- Under the deck of a cassette elevator a small toothed pulley turns at up to 600 rpm. This part keeps loose wiring, and a hand reaching in from the front, away from it.
- Datum: deck underside, middle of the deck's front edge; y back, z up.
- Pulley: 16 mm across, axis at (0, 73). Its shaft and lock nuts reach down to z = −26.
- Its belt leaves toward the right rear, at 47° to x, between z = −2 and −9, and must run free.
- Deck: two M4 threads at (±12, 41).
- Wiring: crosses in front of y = 33, then runs back on the left beyond x = −23.
- Load: a push by hand. It comes off for belt changes.
- Belt and pulley otherwise run open: the host's interlocked panels keep hands away while the drives have power.
- 120 a year.

The danger comes from the front and from below, while the belt must leave at the side. A Z of sheet does this: a tab under the deck, a wall in front of the pulley, and a floor beneath it, open at both sides and behind. Fingers can still come round a side edge, 11 mm from the pulley, or touch the belt beyond it, so the guard doesn't replace the host's interlocked panels.

The wall stands at y = 52 to 54, 11 mm ahead of the pulley. The floor's upper face is at z = −27, 1 mm under the shaft's end, and runs back to y = 100, well past the pulley. At 38 mm wide, the guard stays 4 mm from the wiring on its left.

It is 2 mm 5052-H32, which bends to an inner radius of 2 mm without cracking. The tab's holes lie far enough from the bend for the M4 heads to sit flat. Two screws from below release it.

CAD program (CadQuery, mm):

```python
"""Belt guard. Origin: on the deck's underside, at the middle of its front edge. It keeps the harness, and a hand from the front, off the toothed pulley."""

import cadquery as cq

CLEAR = {3: 3.4, 4: 4.5, 5: 5.5, 6: 6.6}  # ISO 273 medium
DECK_Z = 157
DECK_T = 12
UNDER_DECK = DECK_Z - DECK_T
GUARD_W, GUARD_Y, GUARD_Z, GUARD_T = 38, 52, 116, 2
GUARD_TAB, GUARD_FLOOR = 18, 48
GUARD_SCREWS = [(-12, 41), (12, 41)]

FLOOR_Z = GUARD_Z - UNDER_DECK
GUARD_OUTLINE = [
    (GUARD_Y - GUARD_TAB, 0),
    (GUARD_Y + GUARD_T, 0),
    (GUARD_Y + GUARD_T, FLOOR_Z + GUARD_T),
    (GUARD_Y + GUARD_FLOOR, FLOOR_Z + GUARD_T),
    (GUARD_Y + GUARD_FLOOR, FLOOR_Z),
    (GUARD_Y, FLOOR_Z),
    (GUARD_Y, -GUARD_T),
    (GUARD_Y - GUARD_TAB, -GUARD_T),
]


def corners(*points):
    """Selects the bend edges that run along X through two (y, z) points."""
    a, b = [cq.selectors.NearestToPointSelector((0, y, z)) for y, z in points]
    return a + b


guard = (
    cq.Workplane("YZ")
    .polyline(GUARD_OUTLINE)
    .close()
    .extrude(GUARD_W / 2, both=True)
)

# bent to an inner radius of t
guard = (
    guard.edges("|X")
    .edges(corners((GUARD_Y, -GUARD_T), (GUARD_Y + GUARD_T, FLOOR_Z + GUARD_T)))
    .fillet(GUARD_T)
)
guard = (
    guard.edges("|X")
    .edges(corners((GUARD_Y + GUARD_T, 0), (GUARD_Y, FLOOR_Z)))
    .fillet(2 * GUARD_T)
)

screw_holes = (
    cq.Workplane("XY")
    .pushPoints(GUARD_SCREWS)
    .circle(CLEAR[4] / 2)
    .extrude(-GUARD_T)
)

result = guard.cut(screw_holes)
```
